This is the body of a spring balancer that helps lift an industrial arm. It rocks on two fixed pins of 40 mm diameter. Their common axis is the datum, and "ahead" is towards the pull rod.

The pins' shoulders are 296.4 mm apart, and the supports outside them leave 306 mm. Flanged dry bushes go between housing and pins: 44 mm outside, 14 mm long, with a 2 mm flange. Four nested springs press forward on a seat 254 mm ahead of the datum. The largest is 254 mm across; the smallest has a 101 mm hole and needs centring. The piston behind them reaches back to 166 mm behind the datum, where a removable cover must close the body. While the rod is unhooked, the springs press the piston on this cover with 17 kN. A rod guide with a 70 mm spigot enters from the front, on the springs' axis.

Spring force is 17 to 36 kN, cycling with every move. It works indoors, in welding dust. Yearly need: 400.

A closed can with a thick front wall and two side bosses is a natural casting. I choose ductile iron, sand-cast lying down round one core, since the load cycles and the bosses are loaded locally.

The 260 mm bore stays as cast and leaves 3 mm round the largest spring. The wall is 14 mm, the length of a bush. The pins share the 36 kN, so each bush carries 18,000/(40 × 14) = 32 MPa. The bosses are milled to 292 mm across; with two 2 mm flanges that leaves 0.4 mm of play in all. Their holes are reamed in line.

The front wall is also 14 mm thick. A 97 mm hub on its inside centres the smallest spring with 2 mm to spare and lengthens the guide's bore. The ends are faced on the lathe at 168 mm behind and 268 mm ahead of the pins. At the rear the rim thickens to 19 mm for eight M8 threads; six more hold the guide. While the rod is unhooked, each of the eight carries 17/8 = 2.1 kN. The springs would then throw a loosened cover, so it may come off only in a press, and a warning on it must say so.

The guide's six holes are 16.5 mm deep with their points, 2.5 mm more than the front wall. On a 96 mm circle they would break through it beside the hub. They therefore lie on an 86 mm circle and end inside the hub, with 2 mm of metal left towards its flank and 4 mm between the threads and the guide's bore. I ask the guide's designer to put the six 9 mm holes in its flange on the same 86 mm circle.

CAD program (build123d, mm):

```python
"""Balancer housing."""

import math
from dataclasses import dataclass
from functools import cache
from build123d import *

PLANES = {"X": Plane.YZ, "Y": Plane.XZ, "Z": Plane.XY}
PITCH = {3: 0.5, 4: 0.7, 5: 0.8, 6: 1, 8: 1.25, 10: 1.5, 12: 1.75, 14: 2, 16: 2, 30: 2}  # ISO 261
CLEARANCE = {3: 3.4, 4: 4.5, 5: 5.5, 6: 6.6, 8: 9, 10: 11, 12: 13, 14: 15, 16: 17}  # ISO 273
WASHER = {8: (8.4, 13, 1.5), 12: (13, 19, 1.5), 16: (17, 25, 3)}
CENTRE = ((0, 0),)


def sign(side):
    return 1 if side[0] == "+" else -1


def opposite(side):
    return ("-" if side[0] == "+" else "+") + side[1]


def point(side, level, spot=(0, 0)):
    u, v = spot
    return Vector(*{"X": (level, u, v), "Y": (u, level, v), "Z": (u, v, level)}[side[-1]])


def place(side, level, spot=(0, 0)):
    """A place on a face, with z looking out of it."""
    return Plane(point(side, level, spot), x_dir=point(side, 0, (1, 0)), z_dir=point(side, sign(side))).location


def polar(radius, angle, at=(0, 0)):
    return at[0] + radius * math.cos(math.radians(angle)), at[1] + radius * math.sin(math.radians(angle))


def bolt_circle(d, count, start=0.0, at=(0, 0)):
    return [polar(d / 2, start + 360 * k / count, at) for k in range(count)]


def oblong(u0, u1, v0, v1, radius=0):
    return [(u0, v0, radius), (u1, v0, radius), (u1, v1, radius), (u0, v1, radius)]


def disc(radius, at=(0, 0)):
    return oblong(at[0] - radius, at[0] + radius, at[1] - radius, at[1] + radius, radius)


@dataclass
class Seat:
    """A milled round face or bore, from top down to floor. A bore that fits has a lead-in at its mouth."""
    side: str
    top: float
    floor: float
    d: float
    spots: tuple = CENTRE
    fit: bool = False
    island: float = 0


@dataclass
class Flat:
    """A milled face or pocket inside an outline of (u, v, corner radius)."""
    side: str
    top: float
    floor: float
    corners: list


@dataclass
class Holes:
    """Drilled holes; thread is the tapped depth."""
    side: str
    top: float
    depth: float
    d: float
    spots: tuple = CENTRE
    thread: float = 0
    reamed: bool = False


@dataclass
class Screws:
    """A screwed joint: heads or washers bear at head, and the thread begins at joint."""
    side: str
    head: float
    joint: float
    d: int
    length: int
    spots: tuple = CENTRE
    washers: bool = False

    @property
    def lift(self):
        return WASHER[self.d][2] if self.washers else 0

    def clear(self, behind=False, over=1):
        side, top = (opposite(self.side), self.joint) if behind else (self.side, self.head)
        return Holes(side, top, abs(self.head - self.joint) + over, CLEARANCE[self.d], self.spots)

    def tapped(self, depth=0):
        thread = depth or math.ceil(self.length - self.lift - abs(self.head - self.joint) + 1.5 * PITCH[self.d])
        return Holes(self.side, self.joint, thread + 2 * PITCH[self.d], self.d, self.spots, thread)

    def seats(self, link=Location()):
        return [link * place(self.side, self.head, spot) for spot in self.spots]

    def places(self, link=Location()):
        return [seat * Pos(0, 0, self.lift) for seat in self.seats(link)]


DRAFT = 1.2
STOCK = 3  # on cast faces that are machined
LEAD_IN = 0.8
CAN_R, CAN_RIM, CAN_BORE, CAN_REAR, CAN_FLOOR, CAN_FRONT = 144, 149, 130, -168, 254, 268
GUIDE_D = 70
SPRING_PILOT = 97
CAN_HUB = CAN_FLOOR - 12
END_COVER_SCREWS = Screws("-Z", CAN_REAR - 10, CAN_REAR, 8, 25, bolt_circle(280, 8, 22.5))
GUIDE_SCREWS = Screws("+Z", CAN_FRONT + 10, CAN_FRONT, 8, 20, bolt_circle(86, 6))  # their holes are deeper than the front wall, and end inside the hub
TRUNNION_BUSH = (40, 44, 14)
CAN_BOSS, CAN_BOSS_D = CAN_BORE + 2 + TRUNNION_BUSH[2], 70
CAN_CUTS = [Seat(side, sign(side) * (CAN_BOSS + STOCK + 1), sign(side) * CAN_BOSS, CAN_BOSS_D + 4) for side in ("-Y", "+Y")]
CAN_DRILLED = [END_COVER_SCREWS.tapped(), GUIDE_SCREWS.tapped(), Holes("+Y", CAN_BOSS, 2 * CAN_BOSS + 2, TRUNNION_BUSH[1], reamed=True)]


def rounded(corners):
    """Where the arc at each corner of (x, y, radius) starts, turns and ends."""
    spots, ends = [Vector(*corner[:2]) for corner in corners], []
    for k, (spot, corner) in enumerate(zip(spots, corners)):
        back, on = (spots[k - 1] - spot).normalized(), (spots[(k + 1) % len(spots)] - spot).normalized()
        half, radius = math.acos(back.dot(on)) / 2, corner[2]
        middle = spot + (back + on).normalized() * (radius / math.sin(half) - radius)
        ends.append((spot + back * (radius / math.tan(half)), middle, spot + on * (radius / math.tan(half))))
    return ends


def outline(corners):
    ends, edges = rounded(corners), []
    for k, (a, middle, b) in enumerate(ends):
        if (a - ends[k - 1][2]).length > 1e-6:
            edges.append(Edge.make_line(ends[k - 1][2], a))
        if corners[k][2]:
            edges.append(Edge.make_three_point_arc(a, middle, b))
    face = Face(Wire(edges))
    return face if face.normal_at().Z > 0 else outline(corners[::-1])


def prism(corners, axis, lo, hi):
    return Solid.extrude(Pos(point(axis, lo)) * (PLANES[axis] * outline(corners)), point(axis, hi - lo))


def drafted(corners, lo, hi, parting=0, edge=0, axis="Y"):
    """A cast body from lo to hi along the pull, widest at the parting, with its free edges rounded."""
    plane = PLANES[axis]
    way, halves = plane.z_dir.dot(point(axis, 1)), []
    for height in (way * (end - parting) for end in (lo, hi) if end != parting):
        half = Solid.extrude_taper(outline(corners), (0, 0, abs(height)), DRAFT)
        if edge:
            half = half.fillet(edge, half.edges().group_by(Axis.Z)[-1])
        halves.append(half if height > 0 else half.mirror(Plane.XY))
    return Pos(point(axis, parting)) * (plane * (halves[0] + halves[1:]))


def spun(profile, at=Location()):
    """A body of revolution about z through (radius, z) or (radius, z, corner radius)."""
    return at * Solid.revolve(Plane.XZ * outline([(*corner, 0)[:3] for corner in profile]), 360, Axis.Z)


def between(z0, z1, radius):
    """What lies between the drafted ends of a round casting that is parted on y = 0."""
    lean = round(radius * math.tan(math.radians(DRAFT)) / 2, 1)
    return drafted(oblong(-radius - 10, radius + 10, z0 - lean, z1 + lean), -radius - 1, radius + 1)


def removed(cut):
    """The metal that a seat, flat or set of holes takes away."""
    if isinstance(cut, Flat):
        return [prism(cut.corners, cut.side[1], *sorted((cut.top, cut.floor)))]
    r = cut.d / 2
    if isinstance(cut, Seat):
        depth, core = abs(cut.top - cut.floor), cut.island / 2
        mouth = [(r, -LEAD_IN), (r + LEAD_IN, 0)] if cut.fit else [(r, 0)]
        profile = [(core, 0), (core, -depth), (r, -depth), *mouth]
    else:
        core = round(cut.d - PITCH[cut.d], 1) / 2 if cut.thread else r
        wall = [(core, -cut.thread), (r, -cut.thread)] if cut.thread else []
        profile = [(0, 0), (0, -cut.depth - core * math.tan(math.radians(31))), (core, -cut.depth), *wall, (r, 0)]
    return [spun(profile, place(cut.side, cut.top, spot)) for spot in cut.spots]


def machine(*cuts):
    """Takes seats, flats and holes out of the part being built."""
    for cut in cuts:
        add(removed(cut), mode=Mode.SUBTRACT)


def hollow(*rooms):
    for room in rooms:
        add(room, mode=Mode.SUBTRACT)


@cache
def can_skin():
    rear, front = CAN_REAR - STOCK, CAN_FRONT + STOCK
    drum = spun([(0, rear - 3), (CAN_RIM, rear - 3), (CAN_RIM, rear + 26, 2), (CAN_R, rear + 34, 4), (CAN_R, front - 22, 4), (CAN_RIM - 1, front - 16, 2),
                 (CAN_RIM - 1, front + 3), (0, front + 3)]) & between(rear, front, CAN_RIM)
    return drum + drafted(disc(CAN_BOSS_D / 2), -CAN_BOSS - STOCK, CAN_BOSS + STOCK, edge=2)


@cache
def can_room():
    neck = GUIDE_D / 2 - STOCK
    return spun([(0, CAN_REAR - 83), (CAN_BORE, CAN_REAR - 80), (CAN_BORE, CAN_FLOOR, 3), (SPRING_PILOT / 2, CAN_FLOOR, 2), (SPRING_PILOT / 2 - 2, CAN_HUB, 3),
                 (neck, CAN_HUB), (neck, CAN_FRONT + 60), (0, CAN_FRONT + 61)])


with BuildPart() as housing:
    add(can_skin())
    hollow(can_room())
    machine(Seat("-Z", CAN_REAR - 10, CAN_REAR, 320), Seat("+Z", CAN_FRONT + 10, CAN_FRONT, 320), Seat("+Z", CAN_FRONT, CAN_HUB - 1, GUIDE_D, fit=True))
    machine(*CAN_CUTS, *CAN_DRILLED)

result = housing.part
```
